The lid over a pool robot's filter needs something to hold it shut while the robot drives, or hangs from its handle. Owners open it with wet fingers and no tools; a pull of 5 to 15 N at the lid's tail edge should do.

The lid swings on a hinge 164 mm ahead. At its tail it has two bosses, 12 mm apart across the robot, for 2.9 mm screws. Take their end faces as height zero; the hinge's axis lies 19.5 mm above them. A fixed ledge, 2.5 mm thick, has its edge 15 mm behind the screws and its underside level with those faces. Below is free for 30 mm.

Expect several openings a week for years, in chlorinated water and heat under a dark lid. We need 100,000 a year.

A part that springs at every opening, in water, suits acetal: it recovers well, slides well and can't rust as a steel spring could. One moulding does the work of spring, hook and foot. Its weak spot is chlorine, which slowly attacks acetal's surface; catches held bent in warm pool water must still show that they last.

A 1.6 mm foot takes the two screws. From it a strip 21 mm wide and 1 thick, thinned by draft to 0.8 at its edges, runs down 17 mm, turns in a loop and comes up again to a nose that reaches 1.5 mm under the ledge. The loop makes the spring long in a short space. Pushing the nose straight forward by 1.5 mm takes about 2.7 N, and the stress at the bottom is then 2.7 x 12.6 / 2.8 = 12 MPa. Opening the lid strains it far more. The mould is filled at the nose's side, since this thickest place would shrink hollow if it were fed through the thin strip.

The nose's lower face slopes at 40 degrees from upright. As the lid comes down, the ledge presses this face up as well as forward, and both make the nose give way, so the lid snaps shut easily.

The upper face is steeper, 23 degrees from upright, because there the ledge presses the nose down, and this turns it back under the ledge. Take a face at 41 degrees from upright, on upright legs 1.4 mm thick, with friction taken as 0.2. The ledge would press the nose down with 1.29 N for each newton that pushes it forward. A newton forward would move the nose 0.26 mm, and a newton down would bring it back 0.14, which leaves 0.26 - 1.29 x 0.14 = 0.08 mm. As the lid rises, the nose swings back by 0.2 mm, so it would have to give way by 1.7. That takes 1.7 / 0.08 = 21 N forward and a pull of at least 1.29 x 21 = 27 N, well over the 15 allowed. The stress at the top of the front leg would be 27 x 9 / 5.8 = 42 MPa, too much at a sharp corner for years of use.

With the steeper face and the strip 1 mm thick, the lid opens within the limit. On the way up, the lid and the bent nose tilt by about 4 degrees together, so the ledge meets the face at 27 degrees from upright and presses the nose down with 0.79 N for each newton forward. A newton forward moves the nose 0.55 mm, and a newton down brings it back 0.47, which leaves 0.55 - 0.79 x 0.47 = 0.18 mm. The nose must give way by 1.9 mm, which takes 1.9 / 0.18 = 10.6 N forward and 0.79 x 10.6 = 8.4 N upward at the lid. The ledge's edge lies 19.5 mm below the hinge and 179 behind it, so the forward push adds 10.6 x 19.5 / 179 = 1.2 N. The pull is 9.6 N.

The inner corner between foot and front leg has a radius of 1 mm. Where it runs out into the leg, the stress is (8.4 x 9.6 + 10.6 x 0.9) / 2.8 = 32 MPa, about half of acetal's yield stress at room temperature.

Both legs lean 11 degrees, which brings the loop nearer the screws. It hangs below the hinge, so it swings back as the lid rises. Under upright legs its outside would be 181.6 mm from the hinge's axis, and the ledge's upper edge is only 179.8, so it would strike by 1.8 mm at every opening. Under the leaning legs it is at 179.1 and clears the edge by 0.7 mm. It stays 4.5 mm behind the screws' axes, which lets a screwdriver's 6 mm shank pass.

The part in build123d (millimetres):

```python
"""Lid catch. A sprung loop whose nose snaps 1.5 under the frame's ledge. Built about its screws."""

from build123d import *

SCREWS = {2.2: (1.7, 1.9, 2.5, 4.6), 2.9: (2.3, 2.5, 3.2, 6), 3.5: (2.7, 3, 3.9, 7.2), 4.2: (3.3, 3.6, 4.6, 8.6), 5.5: (4.3, 4.7, 6, 12)}
PILOT, STIFF_PILOT, CLEAR, BOSS = ({d: row[k] for d, row in SCREWS.items()} for k in range(4))
CATCH_SCREWS = (-6, 6)


def blend(*faces, ruled=True):
    """A loft through the faces; its flat sides become true planes."""
    body = Solid.make_loft([face.outer_wire() for face in faces], ruled)
    flat = lambda face: ruled and face.geom_type == GeomType.BSPLINE and len(face.edges()) == 4 and face.is_planar
    return Solid(Shell([Face(Wire.make_polygon([edge @ 0 for edge in face.outer_wire().order_edges()])) if flat(face) else face for face in body.faces()])).fix()


def catch_loop(x, less):
    """The catch seen from the side, made smaller all round. Its legs lean by 1 in 5, so that the loop clears the ledge as the lid swings."""
    with BuildSketch(Plane.YZ.offset(x)) as outline:
        with BuildLine():
            Polyline((5.51 - less, -12.45), (8 - 1.2 * less, -less), (-5 + less, -less), (-5 + less, less - 1.6), (5.44 + 1.2 * less, less - 1.6))
            TangentArc((5.44 + 1.2 * less, less - 1.6), (6.42 + 1.2 * less, less - 2.8), tangent=(1, 0))  # radius 1 under the foot
            Line((6.42 + 1.2 * less, less - 2.8), (4.53 + less, -12.25))
            TangentArc((4.53 + less, -12.25), (11.98 - less, -13.75), tangent=(-0.2, -1))
            Polyline((11.98 - less, -13.75), (13.03 - less, -8.5), (16.5 - less, -4.4), (16.5 - less, -3.7 - less), (14.8 - less, 0.3 - less), (13.77 + 0.8 * less, 0.3 - less), (11 + less, -13.55))
            TangentArc((11 + less, -13.55), (5.51 - less, -12.45), tangent=(-0.2, -1))
        make_face()
    return outline.sketch.face()


with BuildPart() as catch:
    add(blend(catch_loop(-10.5, 0.11), catch_loop(0, 0), catch_loop(10.5, 0.11)))
    with Locations(*[(x, 0, -1) for x in CATCH_SCREWS]):
        Cylinder(CLEAR[2.9] / 2, 4, mode=Mode.SUBTRACT)

result = catch.part
```
